Stub shaft wanted for the tilting head of a welding positioner, on the side without the tilt drive. It only carries weight and turns through 90°, slowly and by hand.

Take the outer face of the head's end plate as zero. That plate is 12 mm thick with a 16.2 mm hole, whose centre lies 16 mm below the plate's top edge, and the shaft is fixed to it for good. The frame's wall lies between 25 and 35 mm, with a 44 mm hole that the shaft passes through from inside. A flange bearing sits on the wall's outside. Its inner ring, 25 mm bore, runs from 36.7 to 70.8 mm and should have something to locate against.

The radial load is 2.4 kN at 51 mm. We build 150 machines a year.

The shaft is a cantilever from the end plate, so it is thickest there. A 32 mm collar runs from the plate to 36.7 mm, where its shoulder meets the bearing ring. At the plate the moment is 2.4 kN × 51 mm = 122 N·m, which gives 38 MPa. The collar passes the wall's hole with 6 mm all round.

Beyond the shoulder the journal is 24.99 mm and ends flush with the ring, at 70.8 mm. A 0.5 mm radius in the corner keeps the notch mild, and a 1 mm chamfer leads it into the bearing.

Behind the collar a 15.9 mm spigot, 12 mm long, centres the shaft in the plate. The collar's face holds it square. The weld goes round the collar, not the spigot, which alone would see 310 MPa. It is a fillet with a 4 mm throat round the lower three quarters, as the collar's top is flush with the plate's edge. Bending loads this weld to 84 MPa at most.

It is turned from 42CrMo4, which is stronger than this load needs and must be preheated for the weld.

CAD program (build123d, mm):

```python
"""Right trunnion."""

from build123d import *

ROOT_R = 0.5
HALF_WIDTH = 185
JOURNAL_D = 25
UCFL_RING_FROM = 1.7
UCFL_RING_TO = 35.8
JOURNAL_FIT = JOURNAL_D - 0.01  # h7
HUB_IN = HALF_WIDTH + UCFL_RING_TO
WING_OUT = 138
CHEEK_T = 12
CHEEK_OUT = WING_OUT + CHEEK_T
TRUNNION_SPIGOT, TRUNNION_COLLAR = 15.9, 32
TRUNNION_SHOULDER = HALF_WIDTH + UCFL_RING_FROM - CHEEK_OUT
RIGHT_TRUNNION_L = HUB_IN - CHEEK_OUT


def rounded(corners):
    """A polygon from (x, y) or (x, y, radius) corners."""
    with BuildSketch(mode=Mode.PRIVATE) as outline:
        add(Face(Wire.make_polygon([c[:2] for c in corners])))
        for x, y, radius in (c for c in corners if len(c) == 3):
            fillet(outline.vertices().sort_by_distance((x, y, 0))[0], radius)
    face = outline.sketch.face()
    return face if face.normal_at().Z > 0 else -face


def turned(profile):
    """The solid that (radius, z) corners sweep about z."""
    return Solid.revolve(Plane.XZ * rounded(profile), 360, Axis.Z)


def trunnion(length):
    spigot, collar, journal = TRUNNION_SPIGOT / 2, TRUNNION_COLLAR / 2, JOURNAL_FIT / 2
    return turned([(0, -CHEEK_T), (spigot - 0.5, -CHEEK_T), (spigot, 0.5 - CHEEK_T), (spigot, 0), (collar, 0), (collar, TRUNNION_SHOULDER - 0.5), (collar - 0.5, TRUNNION_SHOULDER),
                   (journal, TRUNNION_SHOULDER, ROOT_R), (journal, length - 1), (journal - 1, length), (0, length)])


with BuildPart() as shaft:
    add(trunnion(RIGHT_TRUNNION_L))

result = shaft.part
```
